A rover's gripper arm tilts between two upright supports, each 3 mm thick with a 9 mm eye. A hub of 22 mm diameter is screwed to the inside of each by three M2.5 screws on a 15 mm circle, at 0°, 90° and 180°, and 2.5 mm must be kept between hub and support. On one hub a screw head of 5.6 mm diameter and 2.4 mm height stands in that gap. The other hub holds a 10 mm ball bearing flush with its face, which must not creep out; the bearing's shield begins inside 8.75 mm diameter. Design one piece that serves both sides. The tilt drive can put 1.3 N m through it. Yearly need: 40.

One flat ring does both jobs. It is laser-cut from 2.5 mm 5052-H32 sheet, so the sheet itself sets the gap, and the 2.4 mm screw head stays just below the support.

The 9 mm bore is chosen for the bearing side. It covers the outer 0.5 mm of the bearing's outer ring all round and so retains it, yet stays clear of the shield. On the other side it leaves 1.7 mm round the screw head.

The three holes are 2.9 mm, drilled in a jig. An outside diameter of 21 mm leaves 1.55 mm of metal both inside and outside each hole, and keeps the ring within the 22 mm hub.

The screws' common centre lies 2.5 mm off the axis, 7.9 mm from the screws at 0° and 180° and 5 mm from the one at 90°. At 1.3 N m the first two carry the most, 1300 × 7.9 / (2 × 7.9² + 5²) = 69 N each across the joint, which is light for a clamped M2.5. The ring is anodised blue.

CAD program (CadQuery, mm):

```python
"""Tilt ring."""

from math import cos, radians, sin
import cadquery as cq

M25_CLEAR = 2.9
SUPPORT_EYE = 9
TILT_HUB_D = 22
TILT_PCD = 15
TILT_RING_T = 2.5
TILT_SCREW_ANGLES = (0, 90, 180)


def polar(r, angle, centre=(0, 0)):
    return centre[0] + r * cos(radians(angle)), centre[1] + r * sin(radians(angle))


TILT_SCREWS = [polar(TILT_PCD / 2, a) for a in TILT_SCREW_ANGLES]

result = (
    cq.Workplane("XY")
    .circle((TILT_HUB_D - 1) / 2)
    .circle(SUPPORT_EYE / 2)
    .pushPoints(TILT_SCREWS)
    .circle(M25_CLEAR / 2)
    .extrude(TILT_RING_T)
)
```
